- Two of these carry a short gear shaft inside a boring mill's saddle, one at each end. 40 a year.
- Each holds a sealed 6206 bearing, 62 mm outside and 16 mm wide. The bearings' facing sides are 166 mm apart, and the shaft's gears lie between their inner rings.
- Datum: the shaft's axis, 45 mm above two milled seats. Each seat is a groove across the shaft, 40.05 mm wide, 3 mm deep and 152 mm long, with 8 mm corner radii. One end is 64 mm from the axis. The block slides 24 mm to that end, which brings a mitre gear into mesh.
- The iron under the seat is 17 mm thick.
- A nut bracket passes 66 mm above the axis.
- Bearing and block are pressed onto the shaft together, at the bench.
- At 98 N m the spur gear (radius 58.5 mm) gives 1.7 kN and the mitre (mean radius 34 mm) 2.9 kN, up or down with the direction of feed, plus 0.75 kN along the shaft.

The block is a bearing housing that also sets the gear mesh by where it stands.

- **Material:** GJL-300, milled from continuous-cast bar. At 40 a year a casting pattern wouldn't pay.
- **Foot:** 128 x 40 mm. The 40 mm thickness fits the 40.05 mm groove, which keeps the bearing square as the block slides. Its 9 mm corners clear the groove's 8 mm ones, so it reaches the end, 64 mm from the axis.
- **Bearing seat:** 62 mm wide and 16 mm deep, with at least 9 mm of wall. Even both gear forces together press it with only 4,600 / (62 x 16) = 4.6 N/mm².
- **Open back:** a 52 mm bore runs on through the block. Its shoulder holds the outer ring, and a press tool reaches the inner ring through it.
- **Screws:** two M10x50 through the 32 mm foot leave 18 mm for the 17 mm floor. The shaft's end thrust loads them with 750 x 45 / 20 = 1.7 kN together. When the mitre lifts the shaft, its 2.9 kN pulls at the bearing's middle, 32 mm from the edge that the block tips on, and adds up to 2,900 x 32 / 20 = 4.6 kN. Tightened M10 screws of class 8.8 clamp with some 25 kN each, so these 6.3 kN don't part the joint.
- **Top:** rounded, 45 mm above the axis, so the nut bracket clears it by 21 mm.

The model, in OpenSCAD:

```openscad
// Pickup block. Carries a 6206 bearing of the pickup shaft; the origin lies on the axis, in the bearing's open face.

$fn = 96;
eps = 0.01;

FEED_Z = 400;
PICKUP_TEETH = 39;
X_APEX_Z = FEED_Z + 3 * PICKUP_TEETH;
SADDLE_FLOOR = 475;
PICKUP_BLOCK_T = 40;
PICKUP_BLOCK_FOOT = [128, 32];
PICKUP_SEAT_Z = SADDLE_FLOOR - 3;
CLEARANCE = 11;  // M10

height = X_APEX_Z - PICKUP_SEAT_Z;
wide = PICKUP_BLOCK_FOOT[0];
foot = PICKUP_BLOCK_FOOT[1];
half_width = 40;
top_radius = 25;
foot_radius = 9;

module upright() {
    translate([0, PICKUP_BLOCK_T, 0])
        rotate([90, 0, 0])
            linear_extrude(PICKUP_BLOCK_T)
                hull() {
                    translate([-half_width, -height])
                        square([2 * half_width, 2 * height - top_radius]);
                    for (side = [-1, 1])
                        translate([side * (half_width - top_radius), height - top_radius])
                            circle(top_radius);
                }
}

module foot_plate() {
    translate([0, PICKUP_BLOCK_T / 2, -height])
        linear_extrude(foot)
            offset(r = foot_radius)
                square([wide - 2 * foot_radius, PICKUP_BLOCK_T - 2 * foot_radius], center = true);
}

module bearing_bore() {
    rotate([-90, 0, 0]) {
        translate([0, 0, -eps])
            cylinder(d = 62, h = 16 + eps);
        cylinder(d = 52, h = PICKUP_BLOCK_T + eps);
    }
}

module screw_holes() {
    for (x = [-52, 52])
        translate([x, PICKUP_BLOCK_T / 2, -height - eps])
            cylinder(d = CLEARANCE, h = foot + 2 * eps);
}

difference() {
    union() {
        upright();
        foot_plate();
    }
    bearing_bore();
    screw_holes();
}
```
